- Carries one driven wheel's stub axle on the outside of a robot's side wall. 800 needed a year.
- Datum: outer face of the wall, on the axle's line; outward positive.
- Wall 3 thick with a 58.4 hole; the flange is bedded on it in sealant, which keeps the spray out. Behind it a ring with a 58 bore, from -3 to -8.5, and six M6 threads on an 82 circle.
- Two bearings 25 x 52 x 15: the inner one from -5 to 10, the outer one from 15 to 30.
- A lip seal 32 x 52 x 7 runs on the hub's 32 land, which starts at 31.5. The hub's disc, 109 across, starts at 43.
- From 17 outward the wheel leaves a radius of 70.
- Wheel load 700 N up at 54, with 160 N sideways at the tyre's contact, 150 below the axle.
- Mud, spray and road salt.

Both bearings and the seal must share one axis, so this is a turned part: bearing seats, circlip groove and seal seat are cut in one chucking. 6061 bar suits it. It turns fast and is stiff enough at these sections.

A 52 bore runs from a 3 mm inner lip, which stops the inner bearing, to the open end. A circlip behind the outer bearing takes thrust the other way, and the seal presses in last. The outside is 66, so 5.5 mm of wall remains over the circlip groove. The end stands at 41, 2 mm short of the hub's disc.

The 57.94 spigot centres the housing in the ring, not in the sheet. The flange is 96 across and 8 thick, with six 6.6 holes. The wheel's moment is 700 × 0.054 + 160 × 0.15 = 62 Nm. Over six screws on the 82 circle that is 4 × 62 / (6 × 0.082), about 500 N on the worst M6. Powder coat outside, with the bearing and seal seats and the spigot masked: the spigot has only 0.03 mm a side in the ring, and a coat of 0.06 would keep it out.

CAD program (CadQuery, mm):

```python
"""Axle housing. z points outward from the spigot's inner end, which lies at -8 from the wall's outer face."""

import cadquery as cq

CLEAR = {3: 3.4, 4: 4.5, 5: 5.5, 6: 6.6, 8: 9}
HOUSING_SCREWS = (41, 0, 360, 6)  # radius, start, angle, count
HOUSING_PROFILE = [(22.5, 0), (28.47, 0), (28.97, 0.5), (28.97, 8), (47.5, 8), (48, 8.5), (48, 15.5), (47.5, 16), (33, 16), (33, 48), (32, 49), (26.5, 49), (26, 48.5),
                   (26, 40.15), (27.5, 40.15), (27.5, 38), (26, 38), (26, 3), (22.5, 3)]  # two 6205 bearings, DIN 472 groove

result = (
    cq.Workplane("XZ")
    .polyline(HOUSING_PROFILE)
    .close()
    .revolve(360, (0, 0), (0, 1))
    .copyWorkplane(cq.Workplane("XY", origin=(0, 0, 16)))
    .polarArray(*HOUSING_SCREWS)
    .hole(CLEAR[6], 8)
)
```
